A lander's deck is a flat 2.5 mm frame covered by separate skins. This piece covers the middle of the front edge. One a year.

Positions are from the middle of the frame's front edge, x along it and y inward.

- Side skins end at x = ±176. The central deck panels end at y = 202, and a dark line of frame about 8 mm wide must show before them.
- M3 screws that hold the deck to the hull pass at (±120, 15.5), and others into two beams at (±100, 166).
- A sample holder stands on the skin. Its M2.5 screws pass at x = −83 and 77, y = 31 and 125, into threads in the frame.
- The top must lie flush with the neighbouring 1 mm skins.
- Visitors see it from close by.

Eight screws already pass through this area, so the skin needs none of its own: the holder and the hull screws clamp it to the frame.

It is a plain 348 x 194 mm rectangle of 1 mm 5052-H32, as thick as its neighbours. That leaves a 2 mm seam at each side and an 8 mm line of frame at the back. The frame carries the load, and a thicker sheet would only stand proud.

Laser cutting makes the outline and all holes in one setting, so they keep their places to each other. The M3 holes are Ø3.4. The M2.5 holes are Ø3.2, which gives 0.35 mm of play all round; the holder's rails cover them. The cut edges are broken by hand.

CAD program (CadQuery, mm):

```python
"""Front skin. The origin is the middle of the hull, level with the skin's underside; the frame's front edge lies at y = -578."""

from math import sqrt
import cadquery as cq

LONG_R = 578  # from the middle to the long faces
SHEET = 1.5
SKIN_T = 1
RIM_LINE = 14
LONG_SCREWS = (-120, 120)
BEAM_X = 100
BEAM_SCREW_Y = -412
RIM_SCREW = 3
CLEAR = {2: 2.4, 2.5: 2.9, 3: 3.4, 4: 4.5, 5: 5.5, 6: 6.6, 8: 9}
SKIN_HOLE = 3.2  # shared with the deck's largest skin, whose screws lie over a metre apart
PETAL_Y = 40
PETAL_R = 485
SEAM = 8
FRONT_SKIN_W, FRONT_SEAM = 350, 2
HOLDER_AT = (-3, -500)
HOLDER_SCREWS = [(x, y) for x in (-80, 80) for y in (-47, 47)]

RIM_POINTS = [(x, -(LONG_R - SHEET - RIM_LINE)) for x in LONG_SCREWS]
BEAM_POINTS = [(x, BEAM_SCREW_Y) for x in (-BEAM_X, BEAM_X)]
PETAL_REACH = PETAL_R * sqrt(3) / 2
HOLDER_POINTS = [(HOLDER_AT[0] + x, HOLDER_AT[1] + y) for x, y in HOLDER_SCREWS]

front_y = -LONG_R
back_y = PETAL_Y - PETAL_REACH - SEAM / 2

result = (
    cq.Workplane("XY")
    .moveTo(0, (front_y + back_y) / 2)
    .rect(FRONT_SKIN_W - FRONT_SEAM, back_y - front_y)
    .extrude(SKIN_T)
    .pushPoints(RIM_POINTS + BEAM_POINTS)
    .circle(CLEAR[RIM_SCREW] / 2)
    .cutThruAll()
    .pushPoints(HOLDER_POINTS)
    .circle(SKIN_HOLE / 2)
    .cutThruAll()
)
```
